A gear wheel is needed for the second reduction, 4.5:1, of a small robot servo. Its driver has ten teeth of module 0.3, shifted out by 0.5 module, with its axis 8.25 mm away. The wheel has to be fixed on a hardened shaft whose seat is the tops of ten ground-down teeth, 3.2 mm across (js6) and 1.3 mm long, above a shoulder. Measured from that shoulder, another wheel turns 0.3 mm below and the housing roof is 1.7 mm above. A neighbouring shaft, 4.4 mm thick, stands 9.45 mm from this wheel's axis. This shaft, the driver and the neighbouring shaft run in roof bushes whose flanges reach over the wheel, 1.4 mm above the shoulder. This shaft has 0.1 mm of end play either way. It passes 0.235 N m at stall, in both directions, in grease. Yearly need: 2,000.

The ratio gives 45 teeth. To keep 8.25 centres with the shifted driver, they are shifted in by the same 0.5 module. The tip circle is 13.8, which clears the neighbouring shaft by 9.45 - 6.9 - 2.2 = 0.35.

Tooth force at stall is 0.235 / 0.00675 = 35 N, so a plain disc 1.2 wide is enough, and it leaves 0.5 under the roof and 0.2 under the bushes' flanges, of which the end play can take 0.1. It is 16MnCr5, turned, reamed, hobbed and case-hardened.

There is no room for a key or screw, so the wheel is pressed on. The bore is plain and round, 3.18 H6 on the 3.2 seat, and is ground after hardening so that distortion doesn't eat the 0.02 of grip. A small countersink on the shoulder side starts it on the seat. The grip is short. I estimate 1.85 times the stall torque at the loosest fit, 3.188 on 3.196, which a slip test has to confirm.

The model, in CadQuery:

```python
"""Second wheel."""

import math
import cadquery as cq

LEAD_IN = 0.3
PINION_TEETH, SHIFT, PRESSURE_ANGLE, BACKLASH = 10, 0.5, 20, 0.015
ROOT_LAND, TIP_CUT = 0.45, 0.15  # in modules; the pinions' tips are shortened to a land of 0.4, which bears the hardening
FINE_MODULE = 0.3
SECOND_TEETH = 45
SECOND_WHEEL = (29.6, 30.8)
FINE_STUB = 3.2
FINE_PRESS = 0.02


def polar(r, angle, centre=(0, 0)):
    return centre[0] + r * math.cos(math.radians(angle)), centre[1] + r * math.sin(math.radians(angle))


def shift_of(teeth):
    """Pinions are shifted out, and wheels in by as much."""
    return SHIFT if teeth == PINION_TEETH else -SHIFT


def tip_d(module, teeth):
    return module * (teeth + 2 + 2 * shift_of(teeth) - 2 * TIP_CUT * (teeth == PINION_TEETH))


def root_d(module, teeth):
    return module * (teeth - 2.5 + 2 * shift_of(teeth))


def half_tooth(module, teeth, r):
    """Half the angle that an involute tooth takes at radius r."""
    angle, pitch_r = math.radians(PRESSURE_ANGLE), module * teeth / 2
    thickness = module * (math.pi / 2 + 2 * shift_of(teeth) * math.tan(angle)) - BACKLASH
    roll = math.acos(min(1, pitch_r * math.cos(angle) / r))
    return math.degrees(thickness / (2 * pitch_r) + math.tan(angle) - angle - math.tan(roll) + roll)


def gear_outline(module, teeth):
    """Spur teeth, the first on +x."""
    root, tip = root_d(module, teeth) / 2, tip_d(module, teeth) / 2
    form = max(root + 0.6 * module, module * teeth / 2 * math.cos(math.radians(PRESSURE_ANGLE)))
    flank = [(r, half_tooth(module, teeth, r)) for r in (form + (tip - form) * (k / 4) ** 1.5 for k in range(5))]
    foot, land, toe = flank[0][1], flank[-1][1], (180 - math.degrees(ROOT_LAND)) / teeth
    pitch = 360 / teeth
    outline = cq.Workplane("XY").moveTo(*polar(root, -toe))
    for k in range(teeth):
        mid = k * pitch
        outline = (
            outline
            .bezier([polar(root + module / 10, mid - foot), polar(form, mid - foot)], includeCurrent=True)
            .spline([polar(r, mid - half) for r, half in flank[1:]], includeCurrent=True)
            .threePointArc(polar(tip, mid), polar(tip, mid + land))
            .spline([polar(r, mid + half) for r, half in flank[-2::-1]], includeCurrent=True)
            .bezier([polar(root + module / 10, mid + foot), polar(root, mid + toe)], includeCurrent=True)
            .threePointArc(polar(root, mid + pitch / 2), polar(root, mid + pitch - toe))
        )
    return outline.close()


teeth = SECOND_TEETH
heights = SECOND_WHEEL
stub = FINE_STUB
press = FINE_PRESS

width = heights[1] - heights[0]
result = (
    gear_outline(FINE_MODULE, teeth)
    .extrude(width)
    .faces("<Z")
    .workplane(origin=(0, 0, 0))
    .cskHole(stub - press, stub + LEAD_IN, 90)
)
```
